The forearm of a robot is turned by a motor beside its axis, through a toothed belt. This is the driven pulley, on the hollow input shaft of a reducer.

All heights are from the face of the mounting plate:
- Shaft: 25 mm, hollow, ending at 20. Two opposite flats, 0.7 deep and 6.35 long, are centred at 5.5.
- Belt: HTD 5M, 9 wide, running from 10.5 to 19.5. Flanges on the motor's pulley guide it.
- The motor's pulley has 18 teeth; this one must turn at three fifths of its speed.
- A fixed guide for cables crosses at 22.5.
- Peak torque 2.6 N m, both ways; about 2,100 rpm.
- The shaft's bore carries a tube, so nothing may close the end.
- It must come off with hand tools.

Make 800 a year.

Three fifths of the speed asks for 18 × 5/3 = 30 teeth, a pitch diameter of 47.7 mm. At 2.6 N m the belt pulls only 109 N, so 6061-T6 aluminium is strong enough and keeps the inertia low. The blank is turned, and the grooves are milled.

The toothed part is 11 mm long for the 9 mm belt. It has no flanges, since the other pulley guides the belt, and the belt can therefore slide off endwise.

A hollow shaft leaves no room for an end screw. Below the teeth a 40 mm hub takes two opposite M4 set screws, which bear on the shaft's flats. They share 2.6 / 0.0118 = 220 N. The hub's 7.5 mm wall gives them full thread, and they are reached from the side, under the belt.

The pulley is 20 mm long. It starts 0.5 mm off the plate and ends 2 mm under the cable guide.

The model, in CadQuery:

```python
"""J4 pulley. z = 0 is its end toward the mounting plate, 0.5 mm off the plate's face.

PULLEY_TEETH, PULLEY_END, J4_PULLEY_FROM and SET_SCREW_AT are heights from the plate's far face, 10 mm lower.
"""

import math
import cadquery as cq

LEAD_IN = 0.5
SHAFT_D = 25
BELT_PITCH = 5
GROOVE_R, GROOVE_DEPTH, GROOVE_FLARE, TIP_R = 1.6, 2.16, 7, 0.48
J4_TEETH = 30
PULLEY_TEETH = 19.5
PULLEY_END = 30.5
J4_PULLEY_FROM = 10.5
J4_PULLEY_HUB = 40
SET_SCREW_AT = 15.5


def pulley_radius(teeth):
    return round(teeth * BELT_PITCH / math.pi / 2 - 0.57, 2)


def toothed_rim(teeth, start, end):
    """HTD 5M: round roots, flared flanks and rounded tips."""
    r = pulley_radius(teeth)
    slope, rise = math.sin(math.radians(GROOVE_FLARE)), math.cos(math.radians(GROOVE_FLARE))
    root_x, root_y = -GROOVE_R * slope, GROOVE_R * rise
    mouth_x, mouth_y = root_x + 2 * rise, root_y + 2 * slope
    groove = (
        cq.Workplane("XY")
        .moveTo(mouth_x, mouth_y)
        .lineTo(root_x, root_y)
        .threePointArc((-GROOVE_R, 0), (root_x, -root_y))
        .lineTo(mouth_x, -mouth_y)
        .close()
        .extrude(end)
        .val()
    )
    grooves = (
        cq.Workplane("XY")
        .polarArray(r - GROOVE_DEPTH + GROOVE_R, 0, 360, teeth)
        .eachpoint(lambda loc: groove.moved(loc))
    )
    return (
        cq.Workplane("XY", origin=(0, 0, start))
        .circle(r)
        .extrude(end - start)
        .cut(grooves)
        .edges("|Z")
        .filter(lambda e: math.hypot(e.Center().x, e.Center().y) > r - 0.01)
        .fillet(TIP_R)
    )


r, start, end = pulley_radius(J4_TEETH), PULLEY_TEETH - J4_PULLEY_FROM, PULLEY_END - J4_PULLEY_FROM

hub = (
    cq.Workplane("XY")
    .circle(14.5)
    .extrude(1)
    .faces(">Z")
    .workplane()
    .circle(J4_PULLEY_HUB / 2)
    .extrude(start - 1)
)

# A bored seat with its lead-in.
pulley = (
    hub.union(toothed_rim(J4_TEETH, start, end))
    .faces("<Z")
    .workplane(origin=(0, 0, 0))
    .hole(SHAFT_D)
    .faces("<Z")
    .edges(cq.selectors.RadiusNthSelector(0))
    .chamfer(LEAD_IN)
)

set_screws = (
    cq.Workplane("YZ", origin=(0, 0, SET_SCREW_AT - J4_PULLEY_FROM))
    .circle(4 / 2)
    .extrude(r, both=True)
)

result = pulley.cut(set_screws)
```
